- Job: ties a small tower's two legs together at the rear, and gives a finger something to push when aiming the tower.
- Datum: the closed front ends of the legs' slots, 54 mm behind the swivel axis. The part slopes down 16.5° to the rear.
- The legs are 3 mm plates with inner faces 43 mm apart. Their slots are 3.2 mm high and open to the rear.
- A 5 mm dowel crosses at the same level, with its centre 9 mm ahead of the datum. Don't touch it.
- The swivel's friction is 0.14 N m; a finger should overcome it easily.
- Used indoors by children, so no sharp end.
- 5,000 a year.

A flat plate across both legs does both jobs, so this is 3 mm plywood, routed.

Its front edge is 60 mm wide, which leaves about 5 mm of wood outside each leg. Two slots, 3.2 mm wide and 5 mm deep, straddle the legs and fix their spacing once glued. The front edge therefore lies 5 mm ahead of the datum and 1.5 mm clear of the dowel.

Toward the rear the plate narrows from 60 to 46 mm and ends in a smooth curve, 67 mm behind the datum. That puts the tip 118 mm from the swivel axis, where 0.14 N m takes a push of only 1.2 N. The two slots are far enough apart to carry that without strain.

The part in OpenSCAD (millimetres):

```openscad
// Ledge, drawn flat: x = 0 is midway between the legs, y runs rearward down the slope with the datum at y = 103, and z = 0 is the underside.

$fn = 96;

PLY = 3;  // calibrated sheet, sanded to 2.9 to 3.1
SLOT = 3.2;
MOUTH_R = 0.8;  // leads slots and tabs in
RELIEF_D = 2;  // drilled in the corners of slots and tabs
RELIEF_IN = 0.5;
LEG_X = 21.5;
LEDGE_REAR = 170;
LEDGE_FRONT = 98;
LEDGE_LAP = 103;

STEPS = 32;  // facets in each span of the rear curve
eps = 0.01;

// Bezier spans of the rear curve, from the right-hand side to the middle
REAR_SPANS = [
    [[23, 155], [21.65594, 159.92689], [18.74544, 163.56318], [15, 166]],
    [[15, 166], [10.72511, 168.78128], [5.36256, LEDGE_REAR], [0, LEDGE_REAR]]
];

function bezier(p, t) =
    pow(1 - t, 3) * p[0] + 3 * t * pow(1 - t, 2) * p[1]
    + 3 * t * t * (1 - t) * p[2] + pow(t, 3) * p[3];

// Where the two sheets begin whose inner faces lie at +x and -x.
function both(x) = [x, -x - PLY];

module outline() {
    half = [for (span = REAR_SPANS, i = [0 : STEPS - 1]) bezier(span, i / STEPS)];
    polygon(concat(
        [[-30, LEDGE_FRONT], [30, LEDGE_FRONT]],
        half,
        [[0, LEDGE_REAR]],
        [for (i = [len(half) - 1 : -1 : 0]) [-half[i][0], half[i][1]]]
    ));
}

// A slot open at the front, with its mouth rounded and its inner corners relieved.
module slot_y(x, y0, y1) {
    translate([x + PLY / 2, y0]) {
        translate([-SLOT / 2, -eps])
            square([SLOT, y1 - y0 + eps]);

        difference() {
            translate([-SLOT / 2 - MOUTH_R, -eps])
                square([SLOT + 2 * MOUTH_R, MOUTH_R + eps]);
            for (side = [-1, 1])
                translate([side * (SLOT / 2 + MOUTH_R), MOUTH_R])
                    circle(MOUTH_R);
        }

        for (side = [-1, 1])
            translate([side * (SLOT / 2 - RELIEF_IN), y1 - y0 - RELIEF_IN])
                circle(d = RELIEF_D);
    }
}

module ledge() {
    linear_extrude(PLY)
        difference() {
            outline();
            for (x = both(LEG_X))
                slot_y(x, LEDGE_FRONT, LEDGE_LAP);
        }
}

ledge();
```
